- Upper half of a robot's tilting face. It meets the chin on the plane of the eyes and closes over a double projector.
- Datum: the tilt axis at mid-width; y forward, z up.
- The fixed helmet leaves a radius of 32.4 mm, and 24.75 to each side.
- Bearings: on the left a fixed 12 mm stub enters; on the right the face needs its own 12 mm stub, ending 28.4 out, which carries a friction ring of 12 x 1.5 mm.
- Two eyes, 21 mm across, slide at x = ±12.
- A focus wheel, 16.8 x 2.5 mm, turns about a fore-and-aft axis at z = 16, from y = 18 to 20.5. A finger must reach it, and it must pass under the helmet.
- An eye pulled with 30 N pushes the wheel forward; this part stops it.
- The projector's spine, 14 x 2 mm, stands at y = 2.5 to 4.5 and needs holding above z = 22.
- 50,000 a year.

The wheel sets the shape. Its front corner lies 31.9 mm from the axis, so inside a ball of 32 mm radius it clears the helmet. To bring it under a finger I sink a round dimple 4.2 deep into the ball, 52 degrees up, and the wheel stands 2.5 to 4 mm out of it. The dimple faces upward enough to release with a straight pull.

The wheel runs in a slot about 3 mm wide, whose front wall takes the 30 N from a pulled eye.

It is an ABS shell of 1.8 mm, injection moulded and pulled upward, so slot, socket and bosses all run that way. Half of each bearing and eye bore is cut at the seam; the eyes get 0.2 mm of play all round.

A socket holds the projector's spine with 0.35 play. Two bosses at x = ±19.6 stand 1.2 below the seam, locate the chin and take its screws. Between the eyes a hole takes a cemented pin, where no screw would fit unseen.

CAD program (FreeCAD, mm):

```python
"""Forehead."""

import math
import FreeCAD as App
import Part
from FreeCAD import Vector

RIGHT = 1
LEFT = -1
DRAFT = math.tan(math.radians(0.6))
SMALL_PILOT = 1.65
SMALL_BOSS = 4.2
RUNNING = 0.25
LEAD_IN = 0.3
LIP = 0.95
LIP_HIGH = 1.2
TRUNNION_D = 12
TRUNNION_BORE = 9
TRUNNION_END = 28.4
BALL_R, BALL_X, BALL_FLAT, FACE_WALL = 32, 29.6, 24.6, 1.8
EYE_X = 12
EYE_ROOT_D = 21
EYE_BACK = 14.6
EYE_PLAY = 0.2
DIMPLE_ANGLE, DIMPLE_R, DIMPLE_DEEP = 52, 24, 4.2
WHEEL_D = 16.8
WHEEL_T = 2.5
WHEEL_Y = 18
WHEEL_Z = 16
FACE_SCREW = (19.6, -12)
FACE_SPIGOT = 1.2
NOSE_PIN = 2.2
NOSE_Y = 25
NOSE_SOCKET_Z = 7
PLATE_Y = 2.5
PLATE_T = 2
SPINE_W = 14
SOCKET_Z = 22
FOCUS_LEAD = 3
FOCUS_TURN = 120
FOCUS_TRAVEL = FOCUS_LEAD * FOCUS_TURN / 360


def pin(d, length, flare=False, lead_in=False):
    """A round peg, boss or hole along Z, d across at its origin. It narrows by the draft, or widens if it flares; its thin end may have a lead-in."""
    cone = Part.makeCone(d / 2, d / 2 + (1 if flare else -1) * DRAFT * length, length)
    if lead_in:
        circles = [e for e in cone.Edges if isinstance(e.Curve, Part.Circle)]
        cone = cone.makeChamfer(LEAD_IN, [min(circles, key=lambda e: e.Curve.Radius)])
    return cone


def rib(w, h, length, flare=False):
    """A rib, pad or pocket along Z, w by h at its origin, drafted like a pin."""
    more = (2 if flare else -2) * DRAFT * length
    ends = []
    for z, grow in ((0, 0), (length, more)):
        x, y = (w + grow) / 2, (h + grow) / 2
        ends.append(Part.makePolygon([Vector(-x, -y, z), Vector(x, -y, z), Vector(x, y, z), Vector(-x, y, z), Vector(-x, -y, z)]))
    return Part.makeLoft(ends, True, True)


EYES = [side * EYE_X for side in (LEFT, RIGHT)]


def ball(wall=0):
    """The face ball with its drafted flats; with a wall, the room inside."""
    flat = BALL_FLAT - wall
    flats = [(x * (flat - DRAFT * abs(z)), z) for x, z in ((1, -40), (1, 0), (1, 40), (-1, 40), (-1, 0), (-1, -40), (1, -40))]
    half = flat + 0.5
    angle = math.asin(half / (BALL_X - wall))
    low = -(BALL_R - wall) * math.cos(angle)
    ellipse = Part.Ellipse(Vector(0, 0, wall - BALL_R), Vector(BALL_X - wall, 0, 0), Vector(0, 0, 0))
    arc = Part.ArcOfEllipse(ellipse, -angle, angle).toShape()
    sides = Part.makePolygon([Vector(-half, 0, low), Vector(-half, 0, 0), Vector(half, 0, 0), Vector(half, 0, low)])
    profile = Part.Face(Part.Wire([arc] + sides.Edges))
    body = profile.revolve(Vector(0, 0, 0), Vector(1, 0, 0), 360)
    prism = Part.Face(Part.makePolygon([Vector(x, -40, z) for x, z in flats])).extrude(Vector(0, 80, 0))
    return body.common(prism)


def dimple(more=0):
    a = math.radians(DIMPLE_ANGLE)
    reach = BALL_R - DIMPLE_DEEP + DIMPLE_R
    return Part.makeSphere(DIMPLE_R + more, Vector(0, reach * math.cos(a), reach * math.sin(a)))


def face_openings():
    """The bores for both eyes, for the helmet's stub on the left, and through the face's own stub on the right."""
    openings = [
        Part.makeCylinder(EYE_ROOT_D / 2 + EYE_PLAY, 30, Vector(x, EYE_BACK - 2 * FOCUS_TRAVEL + 30, 0), Vector(0, -1, 0))
        for x in EYES
    ]
    openings.append(Part.makeCylinder((TRUNNION_D + RUNNING) / 2, 2 * FACE_WALL + 2, Vector(-BALL_FLAT + FACE_WALL + 1, 0, 0), Vector(-1, 0, 0)))
    openings.append(Part.makeCylinder(TRUNNION_BORE / 2, 7, Vector(BALL_FLAT + 1 + 7 / 2, 0, 0), Vector(-1, 0, 0)))
    return openings


def face_wall():
    """Forehead and chin as one, with the stub that the friction ring sits on."""
    # They part at the eyes' height; a visor painted grey on the face is left off
    r = TRUNNION_D / 2
    points = [(0, BALL_FLAT - 1), (r, BALL_FLAT - 1), (r, TRUNNION_END - 0.5), (r - 0.4, TRUNNION_END), (0, TRUNNION_END + 0.1), (0, BALL_FLAT - 1)]
    profile = Part.Face(Part.makePolygon([Vector(x, 0, -radius) for radius, x in points]))
    stub = profile.revolve(Vector(0, 0, 0), Vector(1, 0, 0), 360)
    return ball().cut(ball(FACE_WALL)).fuse(stub).removeSplitter()


def face_screws():
    return [(side * FACE_SCREW[0], FACE_SCREW[1]) for side in (LEFT, RIGHT)]


def face_lip(outer, inner, high, more=0):
    """The strip of the face's seam that lies between two depths in the wall, round the back and ahead of each trunnion."""
    bands = []
    for wall in (outer, inner):
        flat = BALL_FLAT - wall
        ellipse = Part.Ellipse(Vector(0, BALL_R - wall, 0), Vector(BALL_X - wall, 0, 0), Vector(0, 0, 0))
        oval = Part.Face(Part.Wire([ellipse.toShape()])).extrude(Vector(0, 0, high))
        bands.append(oval.common(Part.makeBox(2 * flat, 2 * BALL_R, high, Vector(-flat, -BALL_R, 0))))
    gap = TRUNNION_D + 3 - 2 * more
    trunnions = Part.makeBox(2 * BALL_X, gap, high, Vector(-BALL_X, -gap / 2, 0))
    front = Part.makeBox(2 * BALL_X, BALL_R, high, Vector(-BALL_X, EYE_BACK + more, 0))
    return bands[0].cut(bands[1]).cut(trunnions).cut(front)


def spine_socket():
    """The socket that takes one end of the projector's spine."""
    socket = rib(SPINE_W + 3.1, PLATE_T + 4.1, 11, flare=True).cut(rib(SPINE_W + 0.35, PLATE_T + 0.35, 11))
    return socket.translated(Vector(0, PLATE_Y + PLATE_T / 2, SOCKET_Z))


def wheel_slot():
    slot = rib(WHEEL_D + 2, WHEEL_T + 0.4, WHEEL_D / 2 + 2, flare=True)
    slot.Placement = App.Placement(
        Vector(0, WHEEL_Y + WHEEL_T / 2 - 0.1, WHEEL_Z + WHEEL_D / 2 + 2),
        App.Rotation(Vector(1, 0, 0), 180),
    )
    wheel = Part.makeCylinder(WHEEL_D / 2 + 0.3, 4 * WHEEL_T, Vector(0, WHEEL_Y + 2 * WHEEL_T, WHEEL_Z), Vector(0, -1, 0))
    return slot.common(wheel)


def face_boss(x, y):
    boss = pin(SMALL_BOSS, 26, flare=True, lead_in=True).translated(Vector(x, y, -FACE_SPIGOT))
    return boss.common(ball(FACE_WALL / 2))


nose = Vector(0, NOSE_Y, NOSE_SOCKET_Z)

shell = spine_socket()
shell = shell.fuse(pin(NOSE_PIN + 2.2, 14, flare=True).translated(nose))  # takes the chin's pin, which ties the seam between the eyes
shell = shell.fuse(dimple(FACE_WALL))
shell = shell.common(ball(FACE_WALL / 2))
shell = shell.fuse(face_wall()).removeSplitter()
shell = shell.common(Part.makeBox(80, 80, 40, Vector(-40, -40, 0)))
shell = shell.cut(dimple())
shell = shell.cut(wheel_slot())
for opening in face_openings():
    shell = shell.cut(opening)
# Rebate for the chin's lip, and bosses whose ends are pilots in the chin's
shell = shell.cut(face_lip(LIP, FACE_WALL + 0.2, LIP_HIGH + 0.1, 0.2))
for x, y in face_screws():
    shell = shell.fuse(face_boss(x, y))
shell = shell.removeSplitter()
for x, y in face_screws():
    shell = shell.cut(pin(SMALL_PILOT, 16).translated(Vector(x, y, -FACE_SPIGOT)))
shell = shell.cut(pin(NOSE_PIN + 0.05, 7.5).translated(nose))
shell = shell.cut(Part.makeCone(NOSE_PIN / 2 + 2 * LEAD_IN, NOSE_PIN / 2, 2 * LEAD_IN, nose - Vector(0, 0, LEAD_IN)))

result = shell.removeSplitter()
Part.show(result)
```
